A humanoid's shoulder cap is open at the side and below, so that the arm can rise. While the arm hangs, this part hides the drive inside. Datum: the arm's roll axis, along y; x points outward, z up.

- It moves with the arm, from hanging to 90° outward.
- Fixing: the arm's foot, a plate with its side face at x = 25, from z = -48 to -40, with M3 threads at y = ±9, z = -44.
- Inside it, the roll drive's housing has a radius of 36 mm. The drive's plate, 37.5 mm in radius, stands 1 mm in front of the guard.
- Cap: the opening is 99 mm wide along y. Its upper edge is at z = 45.8.
- Below, the upper arm's shell begins at z = -50 and twists on its own.
- Visible, painted white; light knocks only.
- 20 a year.

The guard must pass under the cap's edge as the arm rises, so its upper part is an arc about the roll axis. Its outer radius is 43.5 mm, which leaves 2.3 mm under the opening's edge. Its inner radius of 41 mm clears the drive's housing by 5 mm.

The arc runs from level to 75° up. From level downward the wall is straight and ends at z = -48, 2 mm above the upper arm's shell. With the arm out at 90° this straight part lies flat at z = 43.5 and still clears the edge.

While the arm hangs, the arc ends at z = 42, which is 6 mm above the housing's top and 3.8 mm below the cap's edge. An arc to only 42° would end at z = 29.1, and the housing would show through a slot of 16.7 mm. Above 50° the guard reaches only 32 mm behind the middle, because with the arm out it passes the shoulder fork's rear cheek, which begins at 34 mm. The left and right guards are therefore mirror images, 10 of each a year; the program builds the left one.

It is 82 mm wide, so it has 8.5 mm on each side in the opening. A solid block, 32 mm wide, reaches in to the arm's foot. Two wells let the screws in from outside and leave 3 mm under their heads.

Tough resin is printed with a 2.5 mm wall, then sanded and painted. It takes a knock, and 20 a year need no tool.

CAD program (build123d, mm):

```python
"""Left shoulder guard; the right one is its mirror image. It closes the cap's opening while the arm hangs."""

import math
from dataclasses import dataclass, replace
from functools import cache
from build123d import *

WALL = 2.5
WEB = 8
SHOULDER_FOOT = -48
FOOT_HALF = 25
X, Y, Z = Vector(1, 0, 0), Vector(0, 1, 0), Vector(0, 0, 1)


def facing(way, at=(0, 0, 0), x=None):
    """A place whose z points along way."""
    way = Vector(way).normalized()
    return Location(Plane(at, x or (Y if abs(way.X) > 0.9 else X - way * way.X), way))


def polar(radius, angle):
    return radius * math.cos(math.radians(angle)), radius * math.sin(math.radians(angle))


def block(x0, x1, y0, y1, z0, z1, mode=Mode.ADD):
    add(Solid.make_box(abs(x1 - x0), abs(y1 - y0), abs(z1 - z0), Plane((min(x0, x1), min(y0, y1), min(z0, z1)))), mode=mode)


def upright(face):
    return face if face.normal_at().Z > 0 else -face


ACROSS = {"x": Plane.YZ, "y": Plane.XZ, "z": Plane.XY}


def prism(face, axis, start, end, mode=Mode.ADD):
    """Extrudes a face along an axis; its u, v are (y, z), (x, z) or (x, y)."""
    way = {"x": X, "y": Y, "z": Z}[axis]
    extrude((ACROSS[axis] * face).moved(Pos(way * start)), amount=abs(end - start), dir=way if end > start else -way, mode=mode)


def turned(corners, mode=Mode.ADD):
    """Revolves corners (diameter, z) about z; a third number chamfers that corner."""
    points = []
    for before, c, after in zip(corners[-1:] + corners[:-1], corners, corners[1:] + corners[:1]):
        here = Vector(c[0] / 2, 0, c[1])
        points += [here + (Vector(n[0] / 2, 0, n[1]) - here).normalized() * c[2] for n in (before, after)] if len(c) > 2 else [here]
    revolve(Face(Wire.make_polygon(points)), Axis.Z, mode=mode)


SUNK = "ISO10642"
DOME = "ISO7380"
CLEARANCE = {1.6: 1.8, 2: 2.4, 2.5: 2.9, 2.9: 3.4, 3: 3.4, 4: 4.5, 5: 5.5, 6: 6.6}
HEAD = {1.6: 3, 2: 3.8, 2.5: 4.5, 2.9: 5.5, 3: 5.5, 4: 7, 5: 8.5, 6: 10}


@dataclass(frozen=True)
class Bolts:
    """Like screws that clamp the thickness grip. A seat lies under a head, with z pointing out of the work."""
    kind: str
    d: float
    length: float
    grip: float
    seats: tuple

    def at(self, place):
        return replace(self, seats=tuple(place * seat for seat in self.seats))

    def __add__(self, other):
        return replace(self, seats=self.seats + other.seats)


def bolts(kind, d, length, grip, way, points):
    return Bolts(kind, d, length, grip, tuple(facing(way, p) for p in points))


@cache
def cutter(*corners):
    with BuildPart() as tool:
        turned([(0, corners[0][1]), *corners] + ([(0, corners[-1][1])] if corners[-1][0] else []))
    return tool.solid()


def bore_at(screws, tool):
    add([tool.moved(seat) for seat in screws.seats], mode=Mode.SUBTRACT)


def clear(screws, sunk=0, depth=None):
    """Clearance holes, countersunk for sunk heads, or counterbored by sunk."""
    hole, head, depth = CLEARANCE[screws.d], 2.24 * screws.d, depth or screws.grip
    well = int((1.9 * screws.d if screws.kind == DOME else HEAD[screws.d]) + 1.25) if screws.kind != SUNK else head
    top = [(head, 0), (hole, (hole - head) / 2)] if screws.kind == SUNK else [(well, 0), (hole, 0)] if sunk else [(hole, 0)]
    bore_at(screws, cutter(*([(well, sunk)] if sunk else []), *top, (hole, -depth)))


FOOT_MIDDLE = SHOULDER_FOOT + WEB / 2


def guard_screws(s):
    return bolts(DOME, 3, 8, 3, X * s, [(s * (FOOT_HALF + 3), y, FOOT_MIDDLE) for y in (-9, 9)])


outer, inner, top = 43.5, 43.5 - WALL, 75  # top: the angle at which the arc ends
with BuildPart() as guard:
    with BuildSketch() as section:
        with BuildLine():
            Polyline(polar(inner, top), polar(outer, top))
            RadiusArc(polar(outer, top), (outer, 0), outer)
            Polyline((outer, 0), (outer, SHOULDER_FOOT), (inner, SHOULDER_FOOT), (inner, 0))
            RadiusArc((inner, 0), polar(inner, top), -inner)
        make_face()
    prism(upright(section.face()), "y", -41, 41)
    corner = Face(Wire.make_polygon([Vector(0, 0, 0), Vector(*polar(80, 50)), Vector(*polar(80, 90))]))
    prism(upright(corner), "y", 32, 42, Mode.SUBTRACT)  # with the arm out, the fork's rear cheek is here
    block(FOOT_HALF, inner, -16, 16, SHOULDER_FOOT, SHOULDER_FOOT + WEB + 1)
    clear(guard_screws(1), 30)

result = guard.part
```
